A tool hangs from a swivel and turns by hand. A brake caliper on the tool grips this disc, which is fixed under the swivel's housing. Heights are from the housing's lower face; diameters are about the swivel's axis.

- Housing: four M6 threads, 12 mm deep, on an 80 mm circle at 45°.
- A ball bearing, 62 mm outside, lies flush in that face. Its outer ring, from about 54 mm, must be held up; its inner ring, to 44 mm, turns and must stay free.
- A rotating flange, 90 mm in diameter, begins 12 mm below the face.
- Caliper: 10 mm jaw opening, 28 mm pads centred 72 mm from the axis, throat closed at 87 mm.
- Braking force: 900 N.
- Oil mist; no coating may rub off onto the pads.
- 20 a year.

The disc does two jobs: it is the brake's rotor and the bearing's retainer. The 54 mm bore covers the outer ring and clears the inner one by 5 mm all round.

An 8 mm plate leaves 1 mm to each jaw. It also leaves 4 mm above the rotating flange, where the 6 mm head of a cap screw wouldn't fit. The four M6 screws are therefore countersunk from below. Their heads reach 47 mm from the axis and the pads begin at 58 mm, so they don't meet.

The rim is 172 mm in diameter, which covers the pads and leaves 1 mm to the caliper's throat. A rim of 168 mm would leave 3 mm there, but it is too small: the pads reach 86 mm from the axis and would overhang it by 2 mm, where they would wear to a lip that can hold them off the disc. The brake gives 900 N × 72 mm = 65 N m, which is about 400 N for each screw.

Paint or zinc would wear into the pads and bare mild steel would rust, so it is uncoated stainless 304. It is laser-cut and countersunk.

CAD program (FreeCAD, mm):

```python
"""Swivel disc. z = 0 is its lower face, 8 mm below the housing's."""

import math
import FreeCAD as App
import Part
from FreeCAD import Vector

Z = Vector(0, 0, 1)
CLEAR = {4: 4.5, 5: 5.5, 6: 6.6, 8: 9, 10: 11, 12: 13.5, 16: 17.5}  # ISO 273 medium


def ring(diameter, count, z=0, start=0):
    """Points evenly spaced on a circle."""
    return [polar(diameter / 2, start + k * 360 / count, z) for k in range(count)]


def polar(radius, angle, z=0):
    return Vector(radius * math.cos(math.radians(angle)), radius * math.sin(math.radians(angle)), z)


DISC_T = 8
SWIVEL_PCD = 80
SWIVEL_DISC_D = 172  # out to the pads' outer edge, 86 from the axis


def countersunk(points, way, d, depth):
    """Through holes for ISO 10642 heads."""
    head = 2.24 * d
    sink = (head - CLEAR[d]) / 2
    tools = []
    for point in points:
        tools.append(Part.makeCone(head / 2, CLEAR[d] / 2, sink, point, way))
        tools.append(Part.makeCylinder(CLEAR[d] / 2, depth - sink, point + way * sink, way))
    return tools


def tube(d, wall, z0, z1):
    outer = Part.makeCylinder(d / 2, z1 - z0, Vector(0, 0, z0))
    inner = Part.makeCylinder(d / 2 - wall, z1 - z0, Vector(0, 0, z0))
    return outer.cut(inner)


disc = tube(SWIVEL_DISC_D, (SWIVEL_DISC_D - 54) / 2, 0, DISC_T)
disc = disc.cut(countersunk(ring(SWIVEL_PCD, 4, start=45), Z, 6, DISC_T))

result = disc
Part.show(result)
```
